Four 6 mm camera-head cables on our seabed lander need a fixed arm to be tied under before they hang free in a loop. We build two a year.

Coordinates: x runs horizontally along the arm, y roughly up, z to the side. The leg, a 42.4 mm stainless tube, has its axis through (0, 0, −8), parallel to the xy plane and tilted 4.7° from y towards +x. A 33.7 mm rail passes through (1, 10, −8) and runs off along (0.743, 0.170, −0.647). The arm joins both. The ties, 7.6 mm wide, sit at x = 205 and 260. A plastic plug closes the free end and reaches 13 mm into it.

On deck somebody will pull on its free end with 300 N, in any direction. It spends a year at a time in seawater and has to drain when lifted.

A box tube gives the ties flat sides, so the bundle doesn't roll round it as it would on a round tube. I take 40 × 20 × 2 mm in 316, which welds to the stainless leg and rail, and stand it on edge, stiff against the cables' weight.

Sideways is the weak direction. A 300 N pull at the end, about 275 mm from the leg, makes 83 N m; over 1,380 mm³, the corners being rounded, that is 60 MPa. A slanting pull is worse, as it also bends the arm the stiff way, over 2,090 mm³: 83,000 × √(1/1,380² + 1/2,090²) gives at most 72 MPa, still well below the yield of about 200 MPa.

The arm ends at x = 295, which leaves about 30 mm beyond the outer tie. At the root it is notched by two cylinders, one of the leg's diameter and one of the rail's. It therefore sits against both tubes and can be welded along both, which also keeps it from twisting.

Two 4.5 mm holes in the lower side, at x = 90 and 270, drain it. Both lie clear of the ties.

CAD program (FreeCAD, mm):

```python
"""Upper outrigger."""

import math
import FreeCAD as App
import Part
from FreeCAD import Vector

LEG_B = 60
FOOT_R = 770
LEG_D = 42.4
RAIL_D = 33.7
VENT = 4.5
KNEE_Z = 680
UP_Z = 1305
LEAN = 15.5
UP_R = FOOT_R - (UP_Z - KNEE_Z) * math.tan(math.radians(LEAN))
BOX_W, BOX_H, BOX_WALL, BOX_R = 40, 20, 2, 3
UP_OUTRIGGER_L = 295
UP_OUTRIGGER_TURN = 168
UP_OUTRIGGER_Z, OUTRIGGER_ASIDE, OUTRIGGER_START = 1295, 8, 8
X, Y, Z = Vector(1, 0, 0), Vector(0, 1, 0), Vector(0, 0, 1)


def polar(r, angle, z=0):
    return Vector(r * math.cos(math.radians(angle)), r * math.sin(math.radians(angle)), z)


def pos(x, y, z):
    return App.Placement(Vector(x, y, z), App.Rotation())


def rot(axis, angle):
    return App.Placement(Vector(0, 0, 0), App.Rotation(axis, angle))


def facing(point, way, x_dir=None):
    """A place whose z points that way."""
    if x_dir is None:
        return App.Placement(point, App.Rotation(Z, way))
    return App.Placement(point, App.Rotation(x_dir, way.cross(x_dir), way, "ZXY"))


def rounded_bar(start, length, w, h, r):
    """A bar along x with its long edges rounded."""
    bar = Part.makeBox(length, w, h, Vector(start, -w / 2, -h / 2))
    return bar.makeFillet(r, [e for e in bar.Edges if e.BoundBox.XLength > 1])


def outrigger_notches(place, leg, rail):
    """The axes of leg B and of the rail beside it as the outrigger in this place sees them, each with its diameter and half the length of its cut."""
    return [(place.inverse() * leg, LEG_D, 30), (place.inverse() * rail * facing(Vector(0, 40, 0), Vector(0, -1, 0)), RAIL_D, 45)]


def outrigger(length, *seat):
    """Box tube on edge, for further instruments and for tying cables."""
    run = length - OUTRIGGER_START
    bar = rounded_bar(OUTRIGGER_START, run, BOX_W, BOX_H, BOX_R)
    bar = bar.cut(rounded_bar(OUTRIGGER_START, run, BOX_W - 2 * BOX_WALL, BOX_H - 2 * BOX_WALL, BOX_R - BOX_WALL))
    for axis, d, half in outrigger_notches(*seat):
        notch = Part.makeCylinder(d / 2, 2 * half, Vector(0, 0, -half))
        bar = bar.cut(notch.transformed(axis.toMatrix()))
    for x in (90, length - 25):
        bar = bar.cut(Part.makeCylinder(VENT / 2, 2 * BOX_WALL, Vector(x, -BOX_W / 2, 0), Y))
    return bar.removeSplitter()


def on_rail(side, along, z, radius):
    """A place on a rail's axis: x points out, y along the rail."""
    return rot(Z, side) * pos(radius / 2, along, z)


def on_leg(corner, along=0):
    """A place on a leaning leg's axis: x points out, z up the leg."""
    return rot(Z, corner) * pos(FOOT_R, 0, KNEE_Z) * rot(Y, -LEAN) * pos(0, 0, along)


def outrigger_seat(leg, turn, z, radius):
    """The place of an outrigger that points from leg B to this angle, that leg's axis, and the end of the rail that it meets there."""
    out = polar(1, turn).cross(leg.Rotation.multVec(Z)).normalize()
    return facing(leg.Base + out * OUTRIGGER_ASIDE, out, polar(1, turn)), leg, on_rail(120, -radius * math.sin(math.radians(60)), z, radius)


UP_OUTRIGGER_SEAT = outrigger_seat(on_leg(LEG_B, (UP_OUTRIGGER_Z - KNEE_Z) / math.cos(math.radians(LEAN))), UP_OUTRIGGER_TURN, UP_Z, UP_R)

result = outrigger(UP_OUTRIGGER_L, *UP_OUTRIGGER_SEAT)
Part.show(result)
```
